A telescopic boom is driven by a lead screw along its axis. This part closes the boom's rear end and carries the screw and its motor. Distances are from the boom's axis and from the tube's rear end.

- The tube is 50.8 mm square outside and 44.4 mm inside. Its top and bottom each have two 4.5 mm holes for M4 screws, 8 mm from the rear end and 15 mm to either side of the axis.
- The screw's 8 mm end runs in two angular contact bearings, 22 × 7 mm, and pushes or pulls with up to 1,630 N.
- The sliding piston comes back to 16.5 mm inside the tube. This part is its hard stop.
- The gearmotor lies over the tube, 44 mm above the axis. It has a 22 mm pilot and four M3 holes on a 28 mm circle.
- Gears behind join motor and screw. Their cover takes M3 screws 23 mm to either side, 23 mm below and 65 mm above the axis.
- A hood over the motor rests its roof on this part, 70 mm above the axis, and is held there by two M3 screws 28 mm apart.
- 180 a year.

Gear centres and screw alignment both depend on this part, so one piece holds both axes. It is milled from 6061, with the bearing seats and the motor's bore in one block.

A 44 mm square plug goes 16 mm into the tube and centres the screw. Behind it, an 8 mm plate, 56 × 98 mm, closes the tube and carries motor, cover and hood.

The bearings sit in 7 mm deep seats at the two ends, with 10 mm of metal between them bored to 19 mm. Each shoulder sees 1,630 N / 97 mm² = 17 MPa. When the screw pulls, the plate bears on the tube's end. When it pushes the rod out, four M4 screws through the tube's top and bottom hold the plug, with 410 N of shear each.

The plug's front face stops 0.5 mm short of the piston's normal end of travel.

CAD program (build123d, mm):

```python
"""Root block. x runs forward along the boom's axis from its pivot, which lies 26 mm ahead of the tube's rear end; z is up."""

import math
from build123d import *

X = Vector(1, 0, 0)
Z = Vector(0, 0, 1)
CUT = Mode.SUBTRACT
BOTH = (-1, 1)
PITCH = {3: 0.5, 4: 0.7, 5: 0.8, 6: 1, 8: 1.25, 10: 1.5, 12: 1.75}  # ISO 261 coarse
CLEAR = {3: 3.4, 4: 4.5, 5: 5.5, 6: 6.6, 8: 9}  # ISO 273 medium
LEAD_IN, TIGHT = 0.5, 0.01  # the chamfer on fits; what an M7 bearing seat lies under size
BOOM_TAIL = -26
PLUG_W = 44
ROOT_T, ROOT_FRONT, ROOT_HALF, ROOT_TOP, ROOT_SCREW, HOOD_SCREW_Y = 8, -10, 28, 70, (-18, 15), 14
ROOT_BACK = BOOM_TAIL - ROOT_T
COVER_SCREWS = [(s * 23, z) for s in BOTH for z in (-23, 65)]
SCREW_TEETH = 44
LIFT_MOTOR_PCD = 28


def at(point, z=Z, x=None):
    return Location(Plane(origin=point, x_dir=x, z_dir=z))


def ring(pcd, count=4, start=45, centre=(0, 0)):
    turns = [math.radians(start + 360 * k / count) for k in range(count)]
    return [(centre[0] + pcd / 2 * math.cos(a), centre[1] + pcd / 2 * math.sin(a)) for a in turns]


def rect(a0, a1, b0, b1, r=0):
    return [(a0, b0, r), (a1, b0, r), (a1, b1, r), (a0, b1, r)]


def on(axis, level, points):
    """Points of a face that lies square to the axis: (y, z), (x, z) or (x, y)."""
    return [(level, a, b) if axis.X else (a, level, b) if axis.Y else (a, b, level) for a, b in points]


def outline(corners, plane=Plane.XY):
    """A sketch through corners (a, b) or (a, b, radius)."""
    points, runs = [Vector(c[0], c[1]) for c in corners], []
    for k, (point, corner) in enumerate(zip(points, corners)):
        if len(corner) < 3 or not corner[2]:
            runs.append([point])
            continue
        back, ahead = (points[k - 1] - point).normalized(), (points[(k + 1) % len(points)] - point).normalized()
        half, r = math.acos(back.dot(ahead)) / 2, corner[2]
        crown = point + (back + ahead).normalized() * (r / math.sin(half) - r)
        runs.append([point + back * (r / math.tan(half)), crown, point + ahead * (r / math.tan(half))])
    with BuildSketch(plane, mode=Mode.PRIVATE) as sketch:
        with BuildLine():
            for run, following in zip(runs, runs[1:] + runs[:1]):
                if len(run) == 3:
                    ThreePointArc(*run)
                if (following[0] - run[-1]).length > 1e-6:
                    Line(run[-1], following[0])
        make_face()
    return sketch.sketch


def pad(corners, axis, low, high, mode=Mode.ADD):
    """An outline extruded along X, Y or Z from low to high."""
    plane = Plane.YZ.offset(low) if axis.X else Plane.XZ.offset(-low) if axis.Y else Plane.XY.offset(low)
    extrude(outline(corners, plane), amount=high - low, dir=axis, mode=mode)


def boss(way, level, points, d, length, mode=Mode.ADD):
    with Locations(*[at(p, way) for p in on(way, level, points)]):
        Cylinder(d / 2, length, align=(Align.CENTER, Align.CENTER, Align.MIN), mode=mode)


def drill(way, level, points, d, depth):
    boss(way, level, points, d, depth, CUT)


def countersink(way, level, points, d, mouth):
    with Locations(*[at(p, way) for p in on(way, level, points)]):
        Cone(mouth / 2, d / 2, (mouth - d) / 2, align=(Align.CENTER, Align.CENTER, Align.MIN), mode=CUT)


def seat(way, level, point, d, depth):
    """A bore with its lead-in."""
    drill(way, level, [point], d, depth)
    countersink(way, level, [point], d, d + 2 * LEAD_IN)


def tap(way, level, points, m, depth):
    """Blind tapped holes, drilled two pitches deeper than the thread."""
    drill(way, level, points, m - PITCH[m], depth + 2 * PITCH[m])
    drill(way, level, points, m, depth)


O = [(0, 0)]  # one hole or boss, on the axis

h = PLUG_W / 2
with BuildPart() as root:
    pad(rect(-ROOT_HALF, ROOT_HALF, -ROOT_HALF, ROOT_TOP, 3), X, ROOT_BACK, BOOM_TAIL)
    pad(rect(-h, h, -h, h, 2), X, BOOM_TAIL, ROOT_FRONT)
    drill(X, ROOT_BACK, O, 19, ROOT_FRONT - ROOT_BACK)
    seat(X, ROOT_BACK, (0, 0), 22 - TIGHT, 7)  # 708 seats
    seat(-X, ROOT_FRONT, (0, 0), 22 - TIGHT, 7)
    drill(X, ROOT_BACK, [(0, SCREW_TEETH)], 22.1, ROOT_T)
    drill(X, ROOT_BACK, ring(LIFT_MOTOR_PCD, centre=(0, SCREW_TEETH)), CLEAR[3], ROOT_T)
    drill(X, ROOT_BACK, COVER_SCREWS, 3, ROOT_T)
    tap(-Z, ROOT_TOP, [(ROOT_BACK + ROOT_T / 2, s * HOOD_SCREW_Y) for s in BOTH], 3, 7)
    for a in BOTH:
        tap(Z * -a, a * h, [(ROOT_SCREW[0], s * ROOT_SCREW[1]) for s in BOTH], 4, 8)

result = root.part
```
